Inside a gas cleaning column, a bed of beads rests on a floor that lets the gas through. Design that floor; two to a machine, 120 a year.

The column's bore is 206, and its axis is the datum. A tube 40 outside passes through the floor at (17, 60) and is fixed to it. An aluminium heating sleeve stands on the floor at (-62, 12); its core is 28 across. Column and tube are stainless.

The smallest beads are 3 mm. Bed and sleeve weigh 11.5 kg, and the gas, which flows downward, can add 60 mbar. The bed is heated to 200 °C in hydrogen mixture and then evacuated, so nothing may be coated.

Beads of 3 mm must not fall through, so the openings are slots 2 wide. Slots pass more gas than round holes of the same width, and a laser cuts them with no tooling. The floor is a disc of 2 mm 304, bare, which stands the heat and welds to the column.

It is 205.8 across, a sliding fit in the bore, with a hole of 40.2 for the tube. The slots are 34 long in rows 7 apart, which leaves 5 of metal between rows and 4 between ends. They keep clear of the rim and the tube, where the welds run, and of the sleeve's core, which stands on whole metal.

The load is 113 N of weight and 200 N from the gas, or 0.0094 MPa. Across the slots only 4 in 38 of the metal is left, so the strips between the rows are taken to carry it alone. The longest is 5 wide, spans 206 and bears a band 7 wide: 0.0094 x 7 x 206² / 8 = 349 N mm on a section of 5 x 2² / 6 = 3.33 mm³, or 105 MPa. 304 yields at about 210 MPa cold and 127 MPa at 200 °C, so the floor holds, but with only a fifth to spare when hot.

The model, in FreeCAD:

```python
"""Column screen."""

import FreeCAD as App
import Part
from FreeCAD import Vector

COLUMN_X = 738
COLUMN_D = 210
COLUMN_PORT = 60
VESSEL_T = 2
VALVES_X = 755
HEATER_AT = (-62, 12)
HEATER_WELL = (19, 16.6)
SCREEN_SLOT = (34, 2)
SCREEN_PITCH = (38, 7)
KF = {40: (55, 41.2, 40, 36, 70), 25: (40, 26.2, 25, 22, 55)}


def row(count, pitch):
    return [(i - (count - 1) / 2) * pitch for i in range(count)]


COLUMN_BORE = COLUMN_D - 2 * VESSEL_T
COLUMN_DIP = (VALVES_X - COLUMN_X, COLUMN_PORT)


def screen(bore, dip, *wells):
    """Carries a bed, and is left whole under a heater's sleeve"""
    dip = Vector(*dip, 0)
    half = Vector(SCREEN_SLOT[0] / 2, 0, 0)
    corner = Vector(SCREEN_SLOT[0] / 2, SCREEN_SLOT[1] / 2, 0)
    grid = [Vector(x, y, 0) for x in row(5, SCREEN_PITCH[0]) for y in row(29, SCREEN_PITCH[1])]

    def clear(p):
        return (
            p.Length < bore / 2 - 5
            and (p - dip).Length > KF[40][2] / 2 + 6
            and all((p - Vector(*well, 0)).Length > HEATER_WELL[0] for well in wells)
        )

    plate = Part.makeCylinder(bore / 2 - 0.1, VESSEL_T)
    cuts = [Part.makeCylinder(KF[40][2] / 2 + 0.1, VESSEL_T, dip)]
    for spot in grid:
        if all(map(clear, (spot - half, spot, spot + half))):
            cuts.append(Part.makeBox(*SCREEN_SLOT, VESSEL_T, spot - corner))
    return plate.cut(cuts)


result = screen(COLUMN_BORE, COLUMN_DIP, HEATER_AT)
Part.show(result)
```
